A small four-wheel vehicle has a welded steel frame. This member ties its left and right sides together, and five are used in each frame.

- The side members' inner faces stand 152.5 mm either side of the centreline. They are 25 mm high, and this member ends flush with them above and below.
- Worst load, when both front wheels hit a bump: two forces of 2,000 N, horizontal and square to the member, 69.5 mm either side of its middle.
- Two of the five rest at their middle on a lengthwise tube 50 mm wide.
- All five must be the same piece.
- Use is outdoors in dry weather.
- 1,500 are needed a year.

The member is a beam 305 mm long, loaded 83 mm from each end. Taken as simply supported, it sees 2,000 × 83 = 166 N m.

Square tube of 25 × 25 × 2 mm is flush with its neighbours and has a section modulus of about 1,230 mm³. The stress is 135 MPa, which S355 carries with room for the welds' weakening.

It is sawn square at both ends to 305 mm, so that it butts against flat faces and needs no notching. Welding closes both ends, so a 4 mm hole in one wall at mid-length lets the hot air out. That wall should be one that stays free, so the two pieces on the lengthwise tube, drawn with the hole down, are welded with it up. The piece is coated with the finished frame.

The model, in FreeCAD:

```python
"""Cross tube."""

import FreeCAD as App
import Part
from FreeCAD import Vector

TUBE, TUBE_WALL, TUBE_R = 25, 2, 3
SIDE_Y = 165
VENT_D = 4

start, end = TUBE / 2 - SIDE_Y, SIDE_Y - TUBE / 2


def rounded_bar(width, radius):
    """Makes a square bar along x, with its long edges rounded."""
    length = end - start
    bar = Part.makeBox(length, width, width, Vector(start, -width / 2, -width / 2))
    return bar.makeFillet(radius, [e for e in bar.Edges if abs(e.Length - length) < 1e-6])


tube = rounded_bar(TUBE, TUBE_R).cut(rounded_bar(TUBE - 2 * TUBE_WALL, TUBE_R - TUBE_WALL))
vent = Part.makeCylinder(VENT_D / 2, TUBE_WALL, Vector(0, 0, -TUBE / 2))

result = tube.cut(vent)
Part.show(result)
```
